- Job: the moving base of a robot's traverse axis. 300 a year.
- Datum: z = 0 on top of the guide blocks, y = 0 midway between the rails.
- Below: six blocks, 84 × 48 mm, at x −9, 106, 270 and y ±66, each with four M6 threads at 35 × 35. One row must be located sideways. Belt clamps on the beam rise to z −10.5.
- Above: a cantilever beam over x 16 to 81, on four M10 screws at x 43.5, y ±25 and ±65, and two 10 mm dowels at y ±85. It brings 780 N m about x. Its gusset takes two M8 at x 171 and 191, y −66.
- A belt drive at x 182 dips through: idlers span x ±66 about it, y −20 to 19; their plate x ±55, y 19 to 41. Its bracket takes two M8 at x 108 and 256, y 30.
- An M20 × 1.5 shock absorber, 70 mm long, at each end on y = 0; 5.5 kN.
- The floor of a valve box takes three M5 from above, at x 106, 235 and 320, y 80. A limit switch takes two M3 in the end face beyond the last blocks, at y 69, z 4.5 and 15.5.
- Fitters reach it only from above and at its two ends.

Two block pairs lie partly under the cantilever beam, so its 780 N m passes almost straight into them, about 3 kN a block. A 20 mm plate of 6061, 393 × 197 mm, does for most of the area.

The middle needs more. An M20 thread lying in the plate wants metal above and below, so I make a 28 mm keel there, which leaves 4 mm on each side. It hangs 8 mm below the block tops and clears the belt clamps by 2.5 mm. Its front edge, at y −42, is also the shoulder that locates the front blocks. The rear blocks stand 6 mm clear of it and follow their own rail.

A window lets idlers, belt and their plate through, with 4 mm beyond the idlers at each end. Smaller windows behind the absorber threads keep those threads to 30 mm.

The plate is milled from both sides. Block screws are counterbored from above, and beam, gusset and bracket screw into threads from above.

CAD program (CadQuery, mm):

```python
"""Carriage plate. Here z = 0 is its top, 20 mm above the brief's datum. All its screws but the limit switch's go in from above."""

import cadquery as cq


def grid(us, vs):
    return [(u, v) for u in us for v in vs]


def pair(half, middle=0):
    return [middle - half, middle + half]


def shifted(points, by):
    return [(u + by[0], v + by[1]) for u, v in points]


CLEAR = {3: 3.4, 4: 4.5, 5: 5.5, 6: 6.6, 8: 9, 10: 11, 12: 13.5, 20: 22}  # ISO 273, medium
THREAD_PITCH = {3: 0.5, 4: 0.7, 5: 0.8, 6: 1, 8: 1.25, 10: 1.5, 12: 1.75, 20: 1.5}  # ISO 261, coarse; M20 fine
COUNTERBORE = {5: (9.5, 6), 6: (11, 7), 8: (14, 9)}  # diameter, depth
PLATE = 20
PIN_PRESS = 0.02
HEAVY_25 = dict(w=23, h=22, seat=13, screw=6, top=36, block_w=48, block_l=84, holes=35, tap=8)
RAIL_Y = 66
BELT_OUT, DRIVE_PLATE = 19, 22  # the belt's middle before the face of a plate so thick
CARRIAGE_X, CARRIAGE_Y = (-53, 340), (-100, 97)
KEEL_Y, KEEL_T = (HEAVY_25["block_w"] / 2 - RAIL_Y, 36), 28  # the plate's thick middle, against which the front blocks lie
CARRIAGE_BLOCKS = grid((-9, 106, 270), pair(RAIL_Y))  # two pairs flank the cantilever beam and share its overhang
DRIVE_X = 182
BRACKET_BOLTS = grid(pair(74, DRIVE_X), [BELT_OUT + DRIVE_PLATE / 2])
ROOT_BOLTS, ROOT_DOWELS = grid([43.5], pair(25) + pair(65)), grid([43.5], pair(85))
GUSSET_Y = -RAIL_Y
GUSSET_FOOT = (171, 191)
FLOOR_SCREWS = grid((106, 235, 320), [80])
TRAVERSE_SWITCH = (69, -PLATE / 2)
SWITCH_SCREWS = grid([0], pair(5.5))
ABSORBER_D = 20
ABSORBER_L = 70
ABSORBER_OUT = 12
ABSORBER_SEAT = 30


def slab(xs, ys, depth, r=0):
    """A block from z = 0 down, its upright edges rounded by r."""
    block = (
        cq.Workplane("XY")
        .moveTo(sum(xs) / 2, sum(ys) / 2)
        .rect(abs(xs[1] - xs[0]), abs(ys[1] - ys[0]))
        .extrude(-depth)
    )
    return block.edges("|Z").fillet(r) if r else block


def blind_threads(body, d, points, depth):
    """Tapped to depth, and drilled two pitches deeper."""
    drill = round(d - THREAD_PITCH[d] + 0.001, 1)
    return body.pushPoints(points).hole(d, depth).pushPoints(points).hole(drill, depth + 2 * THREAD_PITCH[d])


def block_holes(guide, blocks):
    return [p for u, v in blocks for p in grid(pair(guide["holes"] / 2, u), pair(guide["holes"] / 2, v))]


plate = (
    slab(CARRIAGE_X, CARRIAGE_Y, PLATE, 5)
    .union(slab(CARRIAGE_X, KEEL_Y, KEEL_T))
    # the belt rises here
    .cut(slab(pair(70, DRIVE_X), (-24, BELT_OUT + 1), KEEL_T, 7.5))
    .cut(slab(pair(63, DRIVE_X), (0, BELT_OUT + DRIVE_PLATE), KEEL_T, 7.5))
)

for end, way in zip(CARRIAGE_X, (1, -1)):  # for the shock absorbers
    window = (end + way * ABSORBER_SEAT, end + way * (ABSORBER_L - ABSORBER_OUT + 5))
    bore = (
        cq.Workplane("YZ", origin=(end, 0, -KEEL_T / 2))
        .circle(ABSORBER_D / 2)
        .extrude(way * (ABSORBER_SEAT + 8))
    )
    plate = plate.cut(slab(window, pair(14), KEEL_T, 7.5)).cut(bore)

plate = (
    plate.faces(">Z").workplane(origin=(0, 0, 0))
    .pushPoints(block_holes(HEAVY_25, CARRIAGE_BLOCKS)).cboreHole(CLEAR[6], *COUNTERBORE[6])
    .pushPoints(ROOT_BOLTS).hole(10)
    .pushPoints(ROOT_DOWELS).hole(10 - PIN_PRESS)
    .pushPoints(grid(GUSSET_FOOT, [GUSSET_Y])).hole(8)
)
plate = blind_threads(plate, 8, BRACKET_BOLTS, 18)
plate = blind_threads(plate, 5, FLOOR_SCREWS, 10)

end_face = cq.Workplane("YZ", origin=(CARRIAGE_X[1], 0, 0))
plate = blind_threads(plate.copyWorkplane(end_face), 3, shifted(SWITCH_SCREWS, TRAVERSE_SWITCH), 8)

result = plate
```
